The part closes the top of a six-rotor drone's centre and ties its six arms together. It carries no current.

Requirements, measured from the craft's centre:
- Arms every 60 degrees. Each offers four M2.5 threads under the plate: two 104 mm out along the arm's line and 11 mm either side of it, and two 84 mm out and 8 mm either side. From 111.2 mm outward the arm stands 1.5 mm above the plate's seat, so the plate must end short of that.
- In flight each arm pushes inward with 53 N in the plate's plane.
- Owners with a larger battery strap it on top. Provide for packs about 35 and 65 mm wide, each with two 20 mm straps; the pack may lie along an arm's line.
- It must fit a 250 mm carton and be as light as is sensible.
- Outdoor use in dry weather; 20,000 are needed a year.

Loads in the plane are small, so a flat 1.6 mm sheet does the job. Glass-epoxy from the board line is stiff and light, and routing cuts any outline without a tool of its own. The star shape, 222 mm from tip to tip, follows the arms and leaves out the material between them.

Six trapezoid windows between the arms save about 11 g. They leave a spoke at least 18 mm wide toward each arm: 53 / (18 x 1.6) = 1.8 MPa. A 14 mm band outside each window joins neighbouring arms.

Eight 22 x 5 mm slots take 20 mm straps. Four lie 38 mm apart across the pack and four 69 mm, so that the straps drop close beside packs of either width. At least 7 mm of plate remains between a slot and a window, which would see 4.7 MPa if the whole 53 N passed there. The 24 screw holes are 2.7 mm, which gives the M2.5 screws a little play for moulded arms.

The part in CadQuery (millimetres):

```python
"""Upper plate."""

from math import cos, radians, sin, tan
import cadquery as cq

ARMS = 6
ARM_ANGLES = [k * 360 / ARMS for k in range(ARMS)]
TAIL = 30  # bearing of the first window, midway between two arms
PLATE_T = 1.6
POST_SCREWS = [(104, 11), (104, -11)]
TONGUE_SCREWS = [(84, 8), (84, -8)]
FRAME_HOLE = 2.7
PLATE_TIP, PLATE_TIP_HALF, PLATE_FLANK = 111, 15.7, 5
PLATE_BAY, PLATE_BAY_ROUND, PLATE_TIP_ROUND = 76.5, 25, 1
WINDOW_IN, WINDOW_OUT = 46.5, 62.5
WINDOW_IN_HALF, WINDOW_OUT_HALF = 13, 27
WINDOW_IN_ROUND, WINDOW_OUT_ROUND = 12, 2.8
STRAP_SLOT, STRAP_SLOT_ROUND, STRAP_SLOT_ANGLE = (22, 5), 1, 60
STRAP_SLOT_GRIDS = [(40, 38), (32.5, 69)]


def turned(x, y, angle):
    return x * cos(radians(angle)) - y * sin(radians(angle)), x * sin(radians(angle)) + y * cos(radians(angle))


def round_the_craft(points):
    return [turned(x, y, a) for a in ARM_ANGLES for x, y in points]


def plate_blank():
    slope, bay = tan(radians(PLATE_FLANK)), radians(180 / ARMS)
    back = (PLATE_TIP * cos(bay) + PLATE_TIP_HALF * sin(bay) - PLATE_BAY) / (cos(bay) - slope * sin(bay))
    root_x, root_y = PLATE_TIP - back, PLATE_TIP_HALF + back * slope
    star = (
        cq.Workplane("XY")
        .polyline(round_the_craft([(root_x, -root_y), (PLATE_TIP, -PLATE_TIP_HALF), (PLATE_TIP, PLATE_TIP_HALF), (root_x, root_y)]))
        .close()
        .extrude(PLATE_T)
    )
    # the tip corners lie outside the PLATE_TIP radius, the bay corners inside it
    star = star.edges("|Z").filter(lambda e: e.Center().Length < PLATE_TIP).fillet(PLATE_BAY_ROUND)
    return star.edges("|Z").filter(lambda e: e.Center().Length > PLATE_TIP).fillet(PLATE_TIP_ROUND)


window = (
    cq.Workplane("XY")
    .polyline([(WINDOW_IN, -WINDOW_IN_HALF), (WINDOW_OUT, -WINDOW_OUT_HALF), (WINDOW_OUT, WINDOW_OUT_HALF), (WINDOW_IN, WINDOW_IN_HALF)])
    .close()
    .extrude(PLATE_T)
    .edges("|Z and <X")
    .fillet(WINDOW_IN_ROUND)
    .edges("|Z and >X")
    .fillet(WINDOW_OUT_ROUND)
)

plate = plate_blank()
for angle in ARM_ANGLES:
    plate = plate.cut(window.rotate((0, 0, 0), (0, 0, 1), TAIL + angle))

for grid in STRAP_SLOT_GRIDS:
    slots = (
        cq.Workplane("XY")
        .rarray(*grid, 2, 2)
        .rect(*STRAP_SLOT)
        .extrude(PLATE_T)
        .edges("|Z")
        .fillet(STRAP_SLOT_ROUND)
    )
    plate = plate.cut(slots.rotate((0, 0, 0), (0, 0, 1), STRAP_SLOT_ANGLE))

plate = (
    plate.faces(">Z")
    .workplane(origin=(0, 0, 0))
    .pushPoints(round_the_craft(POST_SCREWS + TONGUE_SCREWS))
    .hole(FRAME_HOLE)
)

result = plate
```
